A spray gun's high-voltage multiplier needs an insulating case, 250 a year. Heights count from its earthed bracket, distances rearward from the manifold's rear face. The bracket's top spans 4 to 65 and is 56 wide, with M4 screws from below at 11 and 59, 23 either side of the middle. At height 194, a 16.2 mm well in the manifold, with a 16 × 1.5 O-ring at its mouth, takes the output 14 deep, by a 6 mm pin. Two plastic M4 screws enter that face, seen from behind, 20.6 to the right at height 205.5 and 21.5 to the left at 184. The gun's support fills the space before distance 0. Inside goes a board 1.6 thick and 203 high above the bracket, 52 wide at the foot and 36 above, with a transformer 28 × 24 × 20 at the foot; it enters from below and is potted in resin. The output is at 100 kV, in solvent mist, and the gun reverses at 3 g.

A joint in the case would be a path for the spark, so I make it in one piece. An epoxy grade of bakelite, transfer moulded, insulates, keeps its shape in warm resin and resists solvent. At this number a mould beats hollowing a bent case from solid.

The shape follows the board. The wide foot holds the transformer; above it a box 42 mm wide and then a 39 mm tube with a rib in front hold the narrower part. An elbow turns into a 16 mm nose that plugs into the well. Live output and earthed bracket are thus 194 mm apart in height.

One long core from the foot leaves the room inside, and a short one forms the nose's 6 mm bore. The surfaces are drafted so that the cores and the mould's halves draw. Grooves at the foot and a slot in the roof hold the board while resin is poured.

The foot flares to 61 × 56 mm for four tapped M4 holes. A tab 3.5 mm thick takes the two plastic screws, which steady the top.

CAD program (FreeCAD, mm):

```python
"""Cascade shell: the multiplier's case. The bracket's top is at z = 61 and the manifold's rear face at x = -45; x runs forward, and y to the left seen from behind."""

import math
import FreeCAD as App
import Part
from FreeCAD import Vector


def tan(a): return math.tan(math.radians(a))


UP = Vector(0, 0, 1)
FORE = Vector(1, 0, 0)
AFT = Vector(-1, 0, 0)
SIDES = (-1, 1)
POINT = 118
SEAM_W, SEAM_H = 0.6, 0.3  # where the halves of a mould meet
DRAFT, SEAT_DRAFT = 1, 0.6
M4_CLEAR = 4.3


def tapped(at, along, d, pitch, depth):
    return at, along, d - pitch, depth + 1.5 * pitch + 0.1, (d, depth)


def facing(at, along):
    return App.Placement(Vector(*at), App.Rotation(UP, along))


FLANGE_L = 90
BRACKET_X = -49
BEVEL_Z = 261
TOP_Z = 275
MANIFOLD_W = 56
BEVEL = 20
REAR_CHAMFER = 3
REAR_X = -FLANGE_L / 2
WELL_Z = 255
WELL = facing((REAR_X, 0, WELL_Z), FORE)
CASCADE_SCREWS = [(-20.6, 266.5), (21.5, 245)]
NOSE_D = 16
NOSE_L = 14
NOSE_BORE = 6
TUBE_X, TUBE_D, ELBOW_R, ARM_END, ARM_R, CASCADE_NECK = -83.5, 39, 9, -58, 7, 25
RIB_X, RIB_W = -65, 23
BOX_REAR, BOX_FRONT, BOX_W, BOX_TOP, BOX_R = -103.5, -49, 42, 145, 4
FLARE_TOP, FLARE_FOOT, CASCADE_Z, BASE_REAR, BASE_W = 99, 66, 61, -110, 56
TAB_T, TAB_W, TAB_LOW, TAB_TOP, TAB_CORNER = 3.5, MANIFOLD_W, 238, TOP_Z - REAR_CHAMFER, 18
BLEND_R, PIP_X, PIP_D = 3, -80, 3
SHELL_WALL, ROOM_EAVES, ROOM_TOP = 4, 250, 261
BASE_SCREWS = [(x, s * 23) for x in (BASE_REAR + 6, BRACKET_X - 7) for s in SIDES]
# each hole: at, along, d, depth, tap (d, depth)
shell_holes = [*[tapped((x, y, CASCADE_Z), UP, 4, 0.7, 9.2) for x, y in BASE_SCREWS],
               *[((REAR_X, y, z), AFT, M4_CLEAR, TAB_T + 1, None) for y, z in CASCADE_SCREWS]]
BOARD_T, BOARD_FACE = 1.6, 3
BOARD_TOP = 199
FOOT_REAR = -20
FOOT_FRONT = 32
FOOT_TOP = 19
TONGUE = (2, 14)
TONGUE_L = 4
PIN_LAND = 8


def line(a, b):
    return Part.LineSegment(a, b).toShape()


def arc(a, middle, b):
    return Part.Arc(a, middle, b).toShape()


def polygon(points):
    return Part.Face(Part.makePolygon([*points, points[0]]))


def rounded(corners):
    """A closed wire through (point, radius) corners."""
    ends = []
    for i, (p, r) in enumerate(corners):
        if not r:
            ends.append((p, p, p))
            continue
        before = (corners[i - 1][0] - p).normalize()
        after = (corners[(i + 1) % len(corners)][0] - p).normalize()
        half = before.getAngle(after) / 2
        reach = r / math.tan(half)
        middle = (before + after).normalize()
        ends.append((p + before * reach, p + middle * (r / math.sin(half) - r), p + after * reach))
    edges = []
    for i, (p, r) in enumerate(corners):
        if r:
            edges.append(arc(*ends[i]))
        edges.append(line(ends[i][2], ends[(i + 1) % len(ends)][0]))
    return Part.Wire(edges)


def turned(place, outside, inside=()):
    """A turned solid from (diameter, z) corners with rising z; a third number is the radius of the arc that leads there,
    hollow if positive and round if negative."""
    inside = inside or [(0, outside[0][1]), (0, outside[-1][1])]
    corners = [*outside, *inside[::-1]]
    edges = []
    for a, b in zip(corners, corners[1:] + corners[:1]):
        start, end = Vector(a[0] / 2, 0, a[1]), Vector(b[0] / 2, 0, b[1])
        if len(b) > 2:
            chord = end - start
            sagitta = abs(b[2]) - math.sqrt(b[2] ** 2 - (chord.Length / 2) ** 2)
            left = Vector(-chord.z, 0, chord.x).normalize()
            edges.append(arc(start, (start + end) * 0.5 + left * math.copysign(sagitta, b[2]), end))
        else:
            edges.append(line(start, end))
    solid = Part.Face(Part.Wire(edges)).revolve(Vector(0, 0, 0), UP, 360)
    solid.Placement = place
    return solid


def hole_shape(at, along, d, depth, tap):
    wide = tap[0] if tap else d
    corners = [(wide, 0)]
    corners += [(wide, tap[1]), (d, tap[1])] if tap else []
    tip = depth + d / 2 / tan(POINT / 2)
    return turned(facing(at, along), corners + [(d, depth)], [(0, 0), (0, tip)])


def drafted(x0, x1, half, radius, z):
    """A rectangle whose ends at x0 and x1 fall away from a mould's parting at y = 0."""
    lean = half * tan(DRAFT)
    points = [(x0, 0), (x0 + lean, -half), (x1 - lean, -half), (x1, 0), (x1 - lean, half), (x0 + lean, half)]
    return rounded([(Vector(x, y, z), radius if y else 0) for x, y in points])


def keyhole(inset, z, narrower=0.0):
    """The cascade's tube with the rib before it."""
    r, w, blend = TUBE_D / 2 - inset - narrower, RIB_W / 2 - inset, 4
    tube = Vector(TUBE_X, 0, z)
    centre = Vector(TUBE_X + math.sqrt((r + blend) ** 2 - (w + blend) ** 2), w + blend, z)
    touch = tube + (centre - tube) * (r / (r + blend))
    middle = centre + ((tube - centre).normalize() + Vector(0, -1, 0)).normalize() * blend
    foot = Vector(centre.x, w, z)
    end = Vector(RIB_X, w, z)

    def other(p): return Vector(p.x, -p.y, p.z)

    return Part.Wire([
        arc(other(end), Vector(RIB_X + w, 0, z), end),
        line(end, foot),
        arc(foot, middle, touch),
        arc(touch, Vector(TUBE_X - r, 0, z), other(touch)),
        arc(other(touch), other(middle), other(foot)),
        line(other(foot), other(end)),
    ])


def shell_foot():
    box = Part.Face(drafted(BOX_REAR, BOX_FRONT, BOX_W / 2, BOX_R, FLARE_TOP)).extrude(UP * (BOX_TOP - FLARE_TOP))
    box = box.makeFillet(BOX_R - 0.2, [e for e in box.Edges if e.CenterOfMass.z > BOX_TOP - 0.01])
    column = Part.Face(keyhole(0, BOX_TOP - 8)).extrude(UP * (WELL_Z - ELBOW_R - BOX_TOP + 8))
    foot = box.fuse(column)
    # the edges where the column leaves the box
    joint = [e for e in foot.Edges if e.BoundBox.ZMax < BOX_TOP + 0.1
             and column.isInside(e.valueAt((e.FirstParameter + e.LastParameter) / 2), 0.001, True)]
    foot = foot.makeFillet(BLEND_R, joint)
    flare = Part.makeLoft([drafted(BASE_REAR, BRACKET_X, BASE_W / 2, BOX_R, FLARE_FOOT),
                           drafted(BOX_REAR, BOX_FRONT, BOX_W / 2, BOX_R, FLARE_TOP)], True, True)
    base = Part.Face(drafted(BASE_REAR, BRACKET_X, BASE_W / 2, BOX_R, CASCADE_Z)).extrude(UP * (FLARE_FOOT - CASCADE_Z))
    return foot.fuse(flare).fuse(base).removeSplitter()


def shell_tab():
    lean = TAB_W / 2 * tan(DRAFT)
    half = [(0, TAB_LOW), (TAB_W / 2, TAB_LOW + lean), (TAB_W / 2, BEVEL_Z), (TAB_W / 2 - (TAB_TOP - BEVEL_Z) * tan(BEVEL), TAB_TOP - lean), (0, TAB_TOP)]
    near = [(TAB_W / 2 - TAB_CORNER, TAB_LOW + lean / 2), (TAB_W / 2, TAB_LOW + TAB_CORNER), *half[2:-1]]
    outline = [*half, *[(-y, z) for y, z in near[::-1]]]
    tab = polygon([Vector(REAR_X, y, z) for y, z in outline]).extrude(AFT * TAB_T)
    back = REAR_X - TAB_T
    seat = polygon([Vector(back, 0, 0), Vector(back + 30 * tan(SEAT_DRAFT), -30, 0), Vector(0, -30, 0),
                    Vector(0, 30, 0), Vector(back + 30 * tan(SEAT_DRAFT), 30, 0)]).extrude(UP * TOP_Z)
    return tab.common(seat)


def shell_outside():
    bend = Vector(TUBE_X + ELBOW_R, 0, WELL_Z - ELBOW_R)
    arm = turned(WELL, [(TUBE_D, bend.x - REAR_X), (TUBE_D, ARM_END - ARM_R - REAR_X), (CASCADE_NECK + 3, ARM_END - REAR_X - 0.2, -ARM_R),
                        (CASCADE_NECK, ARM_END - REAR_X + 1.8, 2), (CASCADE_NECK, -1), (NOSE_D, -1), (NOSE_D, 0), (NOSE_D - 0.3, NOSE_L - 0.6), (NOSE_D - 1.5, NOSE_L)])
    side = Vector(0, math.sqrt((TUBE_D / 2) ** 2 - ELBOW_R ** 2), 0)
    segment = Part.Wire([arc(bend + side, Vector(TUBE_X - TUBE_D / 2, 0, bend.z), bend - side), line(bend - side, bend + side)])
    elbow = Part.Face(segment).revolve(bend, Vector(0, 1, 0), 90)
    shell = elbow.fuse([arm, shell_tab(), shell_foot()]).removeSplitter()

    # the seam follows the outline at the parting, from the rear of the foot, just above the mould's gate, over the top and down the front
    rear, rib, front, top = TUBE_X - TUBE_D / 2 - SEAM_H, RIB_X + RIB_W / 2 + SEAM_H, BOX_FRONT + SEAM_H, WELL_Z + TUBE_D / 2 + SEAM_H
    corners = [(rear, BOX_TOP + BLEND_R, 0), (rear, top, ELBOW_R + TUBE_D / 2 + SEAM_H), (ARM_END - ARM_R, top, 0),
               (ARM_END - ARM_R, WELL_Z, 0), (rib, WELL_Z, 0), (rib, BOX_TOP + SEAM_H, 0),
               (front, BOX_TOP + SEAM_H, BOX_R), (front, CASCADE_Z, 0), (TUBE_X, CASCADE_Z, 0),
               (BASE_REAR + SEAM_H, FLARE_FOOT + 3, 0), (BOX_REAR - SEAM_H, FLARE_TOP, 0), (BOX_REAR - SEAM_H, BOX_TOP - BOX_R, 0)]
    seam = Part.Face(rounded([(Vector(x, -SEAM_W / 2, z), r) for x, z, r in corners])).extrude(Vector(0, SEAM_W, 0))
    shell = shell.fuse(seam).removeSplitter()

    pip = Part.makeSphere(PIP_D / 2)  # the stub of the mould's vent
    pip.rotate(Vector(0, 0, 0), Vector(0, 1, 0), 90)
    pip.translate(Vector(PIP_X, 0, bend.z + math.sqrt((ELBOW_R + TUBE_D / 2) ** 2 - (PIP_X - bend.x) ** 2) - PIP_D / 4))
    return shell.fuse(pip).removeSplitter()


def board_slot(x0, x1, y, play):
    rear, front = TUBE_X + x0 - play, TUBE_X + x1 + play
    right, left = BOARD_FACE - play, BOARD_FACE + BOARD_T + play
    z = CASCADE_Z + y
    return Part.makePolygon([Vector(rear, right, z), Vector(front, right, z), Vector(front, left, z), Vector(rear, left, z), Vector(rear, right, z)])


def shell_room():
    """What the long core leaves free."""
    rear, front, half = BOX_REAR + SHELL_WALL, BOX_FRONT - SHELL_WALL, BOX_W / 2 - SHELL_WALL
    room = Part.makeLoft([drafted(rear - 3, front + 0.6, half + 4, 10, CASCADE_Z), drafted(rear - 0.5, front + 0.3, half + 0.5, 5, FLARE_TOP),
                          drafted(rear, front, half, 5, BOX_TOP - SHELL_WALL - 2)], True, True)
    tube = Part.makeLoft([keyhole(SHELL_WALL - 0.3, BOX_TOP - SHELL_WALL - 3), keyhole(SHELL_WALL + 0.9, ROOM_EAVES),
                          keyhole(SHELL_WALL + 1, ROOM_TOP, 4.5)], True, True)
    foot = Part.makeLoft([board_slot(FOOT_REAR, FOOT_FRONT, 0, 0.5), board_slot(FOOT_REAR, FOOT_FRONT, FOOT_TOP, 0.15)], True, True)
    tongue = Part.makeLoft([board_slot(TONGUE[0] - 1, TONGUE[1] + 1, BOARD_TOP, 0.5),
                            board_slot(TONGUE[0] + 1, TONGUE[1] - 1, BOARD_TOP + TONGUE_L + 0.4, 0.15)], True, True)
    return room.fuse(tube).fuse(foot).fuse(tongue).removeSplitter()


def nose_room():
    return turned(WELL, [(NOSE_BORE - 0.7, ARM_END - 5 - REAR_X), (NOSE_BORE, NOSE_L - PIN_LAND), (NOSE_BORE, NOSE_L)])


shell = shell_outside().cut(shell_room()).cut(nose_room()).removeSplitter()
for hole in shell_holes:
    shell = shell.cut(hole_shape(*hole))

result = shell
Part.show(result)
```
